Inside a car's suction accumulator, a tube must draw vapour from under a baffle and pick up a metered trace of oil from the floor on its way to the outlet pipe. From the top of the vessel's axis, the aluminium outlet pipe hangs 27 mm to one side and ends 72 mm down with a 15.2 mm bore; the baffle's skirt, 73.6 mm inside, ends at 50 mm; the vessel's bore is 84.4 mm, its floor, dished to an 87 mm radius, is lowest at 199.7 mm, and a soft drying bag, about 49 mm thick in the middle and tapering to both ends, sits centrally at 106 to 172 mm. The passage must be at least 110 mm², no more than 15 ml of oil may be stranded, and the joint must bear engine vibration; 50,000 a year.

A 15 × 1 mm tube slides into the outlet pipe with a 0.1 mm brazing gap and passes 133 mm². It enters by 24 mm, a long lap for a tube that hangs 120 mm below it.

Bent at 33 mm radius, it is 81 mm across and clears the wall by 1.7 mm on each side. Since the outlet is only 27 mm off the axis, the long leg leans out by 5.5° until the bend is centred. The legs then stand far enough apart for the bag. The short leg leans back inward and ends 43 mm down, 7 mm inside the skirt, where only vapour arrives.

The 1.2 mm oil hole is drilled in the bend's underside, 6 mm above the floor, so about 10 ml stay behind. Its size limits the flow, so that no slug of liquid gets through. Aluminium 6063 is bent soft over a mandrel, then aged.

CAD program (CadQuery, mm):

```python
"""J-tube."""

from math import cos, radians, sin
import cadquery as cq

OUTLET_DEPTH = 72
OUTLET_OFFSET = 27
J_D, J_WALL, J_R = 15, 1, 33
J_INSERT = 24  # in the outlet pipe's bore, with a brazing gap of 0.1; the jig sets the depth and centres the bend
J_BOTTOM, J_SHORT, J_LEAN, J_TURN = 186, 108, 5.5, 189.5
OIL_HOLE = 1.2
J_LONG = (J_R * (2 * cos(radians(J_LEAN)) - 1) - OUTLET_OFFSET) / sin(radians(J_LEAN))
J_NECK = J_BOTTOM - J_R * (1 + 2 * sin(radians(J_LEAN))) - J_LONG * cos(radians(J_LEAN)) - OUTLET_DEPTH + J_INSERT

turn_end = (
    J_R * cos(radians(J_TURN - J_LEAN)),
    J_BOTTOM - J_R + J_R * sin(radians(J_TURN - J_LEAN)),
)
J_PATH = (  # the J-tube's centre line: x toward the outlet, y the depth
    cq.Workplane("XZ")
    .moveTo(OUTLET_OFFSET, OUTLET_DEPTH - J_INSERT)
    .line(0, J_NECK)
    .tangentArcPoint((J_R * (1 - cos(radians(J_LEAN))), J_R * sin(radians(J_LEAN))))
    .polarLine(J_LONG, 90 - J_LEAN)
    .threePointArc((0, J_BOTTOM), turn_end)
    .polarLine(J_SHORT, 90 - J_LEAN + J_TURN)
)

tube = (
    cq.Workplane("XY", origin=(OUTLET_OFFSET, 0, OUTLET_DEPTH - J_INSERT))
    .circle(J_D / 2)
    .circle(J_D / 2 - J_WALL)
    .sweep(J_PATH)
)
oil_hole = (
    cq.Workplane("XY", origin=(0, 0, J_BOTTOM))
    .circle(OIL_HOLE / 2)
    .extrude(J_D / 2)
)

result = tube.cut(oil_hole)
```
